Two of these arms carry a plastic tote of up to 40 kg on a lifting robot, so 800 are needed a year. Measured from the arm's root and the middle of its section, it reaches 585 mm forward, where a 4 mm end cap closes it. Root bracket and cap each hold it with four M4 screws along its length, at ±15 mm across and ±6.5 mm in height. A stiffening rib, 42 mm wide, lies against its underside, 12.5 mm below the middle, over the first 373 mm; its M5 screws come from below at 53, 203 and 353 mm. One arm may briefly take the whole tote, even at its tip, or a 200 N sideways push there. The arm has to slip under totes without catching, in dry halls.

Every screw at root and tip runs lengthwise, so the section can carry the holes: four ports in an extrusion, only tapped after sawing, 16 mm deep at the root and 10 at the tip. Milling 585 mm of solid bar would cost more and weigh more.

The section is 42 x 25 in 6063-T6, as wide as the rib, with 1.5 mm corner radii that don't catch a tote. Two cells lighten it. Between them stands a 10 mm web, because the rib's M5 screws need metal for threads 12 mm deep.

The rib ends at 373 mm; ahead of it the arm is alone. The whole tote at the tip gives 392 x 216 = 85 Nm there. The section modulus is about 3,700 mm³, so the stress is 23 MPa. At the root the moment is 231 Nm; even without the rib's help that would be 62 MPa. A sideways push of 200 N gives 118 Nm there, about 20 MPa on the arm alone. All are far below the alloy's yield.

CAD program (build123d, mm):

```python
"""Fork arm. From its root at y = 0 forward."""

from build123d import *

FORK_W = 42
FORK_H = 25
FORK_TIP = -256
FORK_ROOT = 333
FORK_CAP_T = 4
FORK_PORT, RIB_SCREW_Y = (15, 6.5), (-20, 130, 280)
PITCH = {3: 0.5, 4: 0.7, 5: 0.8, 6: 1.0, 8: 1.25}
Y = Vector(0, 1, 0)
Z = Vector(0, 0, 1)
SIDES = (-1, 1)
ADD = Mode.ADD
CUT = Mode.SUBTRACT


def outline(corners, plane=Plane.XY):
    """A sketch from corners (u, v) or (u, v, radius)."""
    with BuildSketch(mode=Mode.PRIVATE) as sketch:
        Polygon(*[c[:2] for c in corners], align=None)
        for u, v, radius in (c for c in corners if len(c) > 2 and c[2]):
            fillet(sketch.vertices().sort_by_distance((u, v, 0))[0], radius)
    return plane * sketch.sketch


def rounds(points, way, d, length, mode=ADD):
    with Locations(*[Plane(p, z_dir=way) for p in points]):
        Cylinder(d / 2, length, align=(Align.CENTER, Align.CENTER, Align.MIN), mode=mode)


def turned(profile, mode=ADD):
    """Revolves (diameter, z) corners about z."""
    revolve(outline([(c[0] / 2, *c[1:]) for c in profile], Plane.XZ), Axis.Z, mode=mode)


def bores(points, way, profile):
    """Cuts the same stepped hole, (diameter, depth) from its mouth on, at each point."""
    with BuildPart(mode=Mode.PRIVATE) as tool:
        turned([(0, profile[0][1]), *profile, *([(0, profile[-1][1])] if profile[-1][0] else [])])
    add([Plane(p, z_dir=way).location * tool.part for p in points], mode=CUT)


def holes(points, way, d, depth):
    rounds(points, way, d, depth, CUT)


def tapped(points, way, m, depth):
    """Blind threads, with the tap drill three pitches deeper."""
    core, deep = m - PITCH[m], depth + 3 * PITCH[m]
    bores(points, way, [(m, 0), (m, depth), (core, depth), (core, deep), (0, deep + 0.3 * core)])


FORK_PORTS = [(i * FORK_PORT[0], k * FORK_PORT[1]) for i in SIDES for k in SIDES]


def fork_section():
    """Two cells beside a web that takes the rib's screws, and a screw port in each corner."""
    with BuildSketch() as section:
        RectangleRounded(FORK_W, FORK_H, 1.5)
        for s in SIDES:
            cell = [(5, -9.5, 1), (10.5, -9.5, 1), (10.5, -2, 2), (18, -2, 1), (18, 2, 1), (10.5, 2, 2), (10.5, 9.5, 1), (5, 9.5, 1)]
            add(outline([(s * u, v, r) for u, v, r in cell][::s]), mode=CUT)
        with Locations(*FORK_PORTS):
            Circle((4 - PITCH[4]) / 2, mode=CUT)
    return section.sketch


FORK_L = FORK_ROOT - FORK_TIP - FORK_CAP_T

with BuildPart() as part:
    extrude(Plane.XZ * fork_section(), amount=FORK_L, dir=-Y)
    holes([(x, 0, z) for x, z in FORK_PORTS], -Y, 4, 16)
    holes([(x, -FORK_L, z) for x, z in FORK_PORTS], Y, 4, 10)
    tapped([(0, y - FORK_ROOT, -FORK_H / 2) for y in RIB_SCREW_Y], Z, 5, 12)

result = part.part
```
